- Leads 70 L/min of dirty pool water from a pulsing soft valve up to the hose. The space round it brings suction back to the valve and needs at least 240 mm² above the clamp.
- Datum: the valve's outlet end; up positive.
- Valve outlet: 27.4 mm bore from -15 to 0, squeezed by a ring of 32.6 mm bore from -10 to -4.
- Clamp: split ring with an inward tooth at +11, 28.2 mm across its crest, 30 degree flanks, ring bore 29.2. It must come off by hand.
- Outer pipe: bore 35.3 mm at +12, narrowing to 31.5 at +220; ends at +278. Three guides, 25.9 mm across their crests at +220, centre the free end.
- Force along the pipe 24 N.
- 40,000 a year.

Two flows share one tube, so the diameter is a compromise. At 28 mm all the way up, the space at +220 would be π(15.75² - 14²) = 164 mm², too little. The pipe therefore slims to 25.6 mm by +120, which leaves about 250 mm² between the guides. The bore is 21.6 mm at its waist, where the water runs at 3.2 m/s.

The lower end stretches the valve's outlet from 27.4 to 28 mm. A bead 0.3 mm high sits just below the squeezing ring, and a ridge 31.2 mm across stops the valve at the datum.

Two ribs, 29 mm across, stand on either side of the clamp's tooth. Their 30 degree ramps hold while the ring is clamped and let it slide off by hand once it is free.

It is moulded in polypropylene, 291 mm long, over two cores that meet at the bore's waist. Walls run from about 1.25 to 2 mm.

The part in FreeCAD (millimetres):

```python
"""Inner pipe. Carries the flow from the valve to the hose; the gap round it, which above the clamp narrows to 2.95 mm between the guides, brings suction back to the valve.
The brief's datum, the valve's outlet end, lies at Z = 130"""

import math
import FreeCAD as App
import Part
from FreeCAD import Vector

BARREL_TOP_S = 156
INNER_S, INNER_END_S, INNER_R, INNER_T, RIDGE_S, RIDGE_R, INNER_BEAD = 114, 405, 14, 1.25, 130, 15.6, 0.3
INNER_NECK_S, INNER_NECK_R, INNER_WAIST_S, INNER_BORE_R = 250, 12.8, 320, 10.8
TOOTH_S, RIB_PITCH, RIB_CREST, RIB_R, RAMP = 141, 4, 1.2, 14.5, 30
RING_S = 120


def outline(points):
    """A closed face through the points, each a radius and a height."""
    return Part.Face(Part.makePolygon([Vector(r, 0, s) for r, s in [*points, points[0]]]))


def tan(degrees):
    return math.tan(math.radians(degrees))


INNER_BORE = [(INNER_NECK_R - INNER_T, INNER_END_S), (INNER_BORE_R, INNER_WAIST_S), (INNER_R - INNER_T, INNER_S)]


def rib_flank(r):
    """How far from the middle of the groove between the inner pipe's two ribs their ramps lie at the radius r."""
    return (RIB_PITCH - RIB_CREST) / 2 - (RIB_R - r) / tan(RAMP)


rib = [(INNER_R, rib_flank(INNER_R)), (RIB_R, rib_flank(RIB_R)), (RIB_R, RIB_PITCH - rib_flank(RIB_R)), (INNER_R, RIB_PITCH - rib_flank(INNER_R))]
ribs = [(r, s + z) for s in (TOOTH_S - RIB_PITCH, TOOTH_S) for r, z in rib]
ridge = [(INNER_R, RIDGE_S), (RIDGE_R, RIDGE_S), (RIDGE_R, RIDGE_S + 1.2), (INNER_R, RIDGE_S + 2.5)]
neck = [(INNER_R, BARREL_TOP_S), (INNER_NECK_R, INNER_NECK_S), (INNER_NECK_R, INNER_END_S - 1), (INNER_NECK_R - 0.4, INNER_END_S)]
profile = outline([(INNER_R - 0.4, INNER_S), (INNER_R + INNER_BEAD, RING_S - 2), (INNER_R, RING_S - 1), *ridge, *ribs, *neck] + INNER_BORE)
pipe = profile.revolve(Vector(0, 0, 0), Vector(0, 0, 1), 360)

result = pipe
Part.show(result)
```
